An electric gripper must stand 30 mm in front of a six-axis force sensor on a robot's wrist. Their screw patterns don't match. The datum is the sensor's front face and axis.

- Sensor: 82 mm diameter, with a 50 mm pilot bore, 3.5 mm deep. Four M4 threads, 7 mm deep, lie on a 66 mm circle at 0°, 90°, 180° and 270°.
- Gripper: flat base of 50 × 80 mm, its long side along y. Four M4 screws on 34 × 60 mm come from the gripper's side and reach about 6 mm beyond its base.
- The gripper goes on last and may cover other screws.
- Load: 3 kg centred 70 mm beyond the gripper's base. The joint must be stiff, since any slip reads as force.
- Every gram comes off the robot's payload.
- Room: the sensor's diameter.
- Yearly need: 450.

I start from a disc of the sensor's own diameter, 82 mm, and 30 mm thick. The middle carries nothing, so a 44 mm bore goes right through and saves π/4 × 44² × 30 mm³ of aluminium, or 123 g.

The sensor screws would be long if their heads sat at the front. I sink them 22 mm deep in 8 mm counterbores instead, which leaves 8 mm of metal under each head. M4 screws of 14 mm then reach 6 mm into the sensor. The gripper's four M4 threads are 7.5 mm deep and lie between the counterbores.

A spigot of 49.97 mm, 3 mm long, centres the piece in the sensor. The moment at the sensor is 3 × 9.81 × 0.1 = 2.9 N m at rest, light work for 6061, so flat faces matter more than strength. It is turned, then drilled and tapped from the gripper's side.

With a solid rim the piece would weigh about 293 g, and too much of that rim would be idle. A milled pocket of 14 × 17 mm, 7 mm deep, would save only 4 g, for a clamping of its own. So I have a groove turned in the rim with the rest: 10 mm wide, 56 mm across its floor, from 9 to 19 mm in front of the sensor. That takes off π/4 × (82² − 56²) × 10 mm³, less what the counterbores have already removed, or 71 g, and the piece weighs about 222 g. The groove leaves a 6 mm wall round the bore and 11 mm of metal for the gripper's threads. Under 2.9 N m that wall tilts by about 1.4 µm per metre, so the joint stays stiff.

The part in build123d (millimetres):

```python
"""Gripper spacer, with z along the sensor's axis toward the gripper; the sensor's front face is at z = 71."""

import math
from collections import namedtuple
from functools import cache
from build123d import *

FRONT = (1, 0, 0)
LEFT = (0, 1, 0)
UP = (0, 0, 1)
STOCK = 2
LEAD_IN = 0.5
SLIP = 0.03
PITCH = {2: 0.4, 3: 0.5, 4: 0.7, 5: 0.8, 8: 1.25}
CLEARANCE = {2: 2.4, 3: 3.4, 4: 4.5, 5: 5.5, 8: 9}
THREAD_DEPTH = {3: 6, 4: 7.5, 5: 9}
DRILL_POINT = 140
REAMER_STOP = 0.5
Bolts = namedtuple("Bolts", "circle count size")
SPOOL = ((62, 18), (45, 30), (82, 42))  # only the last diameter is used here: the sensor's own
SENSOR_END = 71
SENSOR_BOLTS = Bolts(66, 4, 4)
SENSOR_PILOT = 50
SPACER_END, SPACER_SEAT, SPACER_GROOVE = 101, 79, (80, 56, 90)  # the groove in its rim: start, diameter of its floor, and end
GRIPPER_SCREWS = (34, 60)
Bore = namedtuple("Bore", "name spots way top steps fits", defaults=((),))  # steps: (diameter, level of its floor); fits: the H7 diameters
Holes = namedtuple("Holes", "name spots way d top bottom kind pitch", defaults=("drill", 0))  # kind: drill, ream or tap


def on_z(spots):
    return [(u, v, 0) for u, v in spots]


def facing(spot, way, level):
    """The plane at that level which looks along way, with its origin on the line through spot."""
    spot, way = Vector(spot), Vector(way)
    return Plane(spot + way * (level - spot.dot(way)), x_dir=LEFT if abs(way.X) > 0.9 else FRONT, z_dir=way)


def polar(radius, angle, centre=(0, 0)):
    return centre[0] + radius * math.cos(math.radians(angle)), centre[1] + radius * math.sin(math.radians(angle))


def corners(width, height, centre=(0, 0)):
    return [(centre[0] + i * width / 2, centre[1] + j * height / 2) for i, j in ((1, 1), (-1, 1), (-1, -1), (1, -1))]


def half_section(points):
    """A face for revolving about z, from (radius, z) points."""
    return Face(Wire.make_polygon([(r, 0, z) for r, z in points]))


def rounds(spots, way, points):
    """One body of revolution on each spot; points are (radius, level)."""
    body = Solid.revolve(half_section(points), 360, Axis.Z)
    return [body.moved(facing(spot, way, 0).location) for spot in spots]


def tapped(name, spots, way, size, top, depth=None, pitch=None):
    return Holes(name, spots, way, size, top, top - (depth or THREAD_DEPTH[size]), "tap", pitch or PITCH[size])


def cleared(name, spots, way, size, top, bottom):
    """Clearance holes through to level bottom."""
    return Holes(name, spots, way, CLEARANCE[size], top, bottom - 0.5)


def pilot_drill(holes):
    """The diameter of the drill, and the level that its full diameter reaches."""
    if holes.kind == "tap":
        return round(holes.d - holes.pitch + 0.01, 1), holes.bottom - 2 * holes.pitch
    return (round(holes.d - 0.2, 1), holes.bottom - REAMER_STOP) if holes.kind == "ream" else (holes.d, holes.bottom)


def point_length(diameter):
    return diameter / 2 / math.tan(math.radians(DRILL_POINT / 2))


def cutter(feature):
    """What a bore or a set of holes takes away."""
    if isinstance(feature, Bore):
        points, mouth = [(0, feature.top + STOCK + 1)], feature.top
        for d, floor in feature.steps:
            lead = LEAD_IN * (d in feature.fits)
            points.append((d / 2 + lead, points[-1][1]))
            if lead:
                points += [(d / 2 + lead, mouth)] * (points[-1][1] > mouth) + [(d / 2, mouth - lead)]
            points.append((d / 2, floor))
            mouth = floor
        return rounds(feature.spots, feature.way, [*points, (0, mouth)])
    drill, end = pilot_drill(feature)
    points = [(0, feature.top + 0.5), (feature.d / 2, feature.top + 0.5), (feature.d / 2, feature.bottom)]
    if drill != feature.d:
        points += [(drill / 2, feature.bottom), (drill / 2, end)]
    return rounds(feature.spots, feature.way, [*points, (0, end - point_length(drill))])


def machine(*features):
    """Cuts bores and holes into the part being built."""
    for feature in features:
        add(cutter(feature), mode=Mode.SUBTRACT)


def stepped(steps, start, inside=False, edge=LEAD_IN):
    """The (radius, z) contour of (diameter, end) steps that begin at start, with each standing corner chamfered."""
    points, sign = [], -1 if inside else 1
    for k, (d, end) in enumerate(steps):
        for z, other, way in ((start, k - 1, 1), (end, k + 1, -1)):
            rise = sign * (d - steps[other][0]) / 2 if 0 <= other < len(steps) else 9
            cut = min(edge, rise / 2, (end - start) / 3)
            points += [(d / 2 - sign * cut, z), (d / 2, z + way * cut)][::way] if cut >= 0.2 else [(d / 2, z)]
        start = end
    return points


Turned = namedtuple("Turned", "start outside inside edge", defaults=((), LEAD_IN))  # (diameter, end) steps along z


def turned(shape):
    """The half section of a turned piece."""
    inner = stepped(shape.inside, shape.start, True, shape.edge) if shape.inside else [(0, shape.start), (0, shape.outside[-1][1])]
    return half_section(stepped(shape.outside, shape.start, edge=shape.edge) + inner[::-1])


def spot_faces(name, spots, way, diameter, level, top=None):
    return Bore(name, spots, way, level if top is None else top, ((diameter, level),))


Round = namedtuple("Round", "shape work", defaults=((),))


@cache
def make_round(piece):
    with BuildPart() as part:
        revolve(turned(piece.shape), Axis.Z)
        machine(*piece.work)
    return part.part


def frozen(*work):
    return tuple(feature._replace(spots=tuple(feature.spots)) for feature in work)


SENSOR_DIAMETER = SPOOL[-1][0]
SENSOR_TOOL_SCREWS = on_z([polar(SENSOR_BOLTS.circle / 2, k * 90) for k in range(SENSOR_BOLTS.count)])
GRIPPER_SPACER = Round(
    Turned(SENSOR_END - 3, ((SENSOR_PILOT - SLIP, SENSOR_END), (SENSOR_DIAMETER, SPACER_GROOVE[0]), SPACER_GROOVE[1:], (SENSOR_DIAMETER, SPACER_END)), ((SENSOR_PILOT - 6, SPACER_END),)),
    frozen(spot_faces("counterbores", SENSOR_TOOL_SCREWS, UP, 8, SPACER_SEAT, SPACER_END), cleared("sensor screws", SENSOR_TOOL_SCREWS, UP, 4, SPACER_SEAT, SENSOR_END),
           tapped("gripper screws", on_z(corners(*GRIPPER_SCREWS)), UP, 4, SPACER_END)))

result = make_round(GRIPPER_SPACER)
```
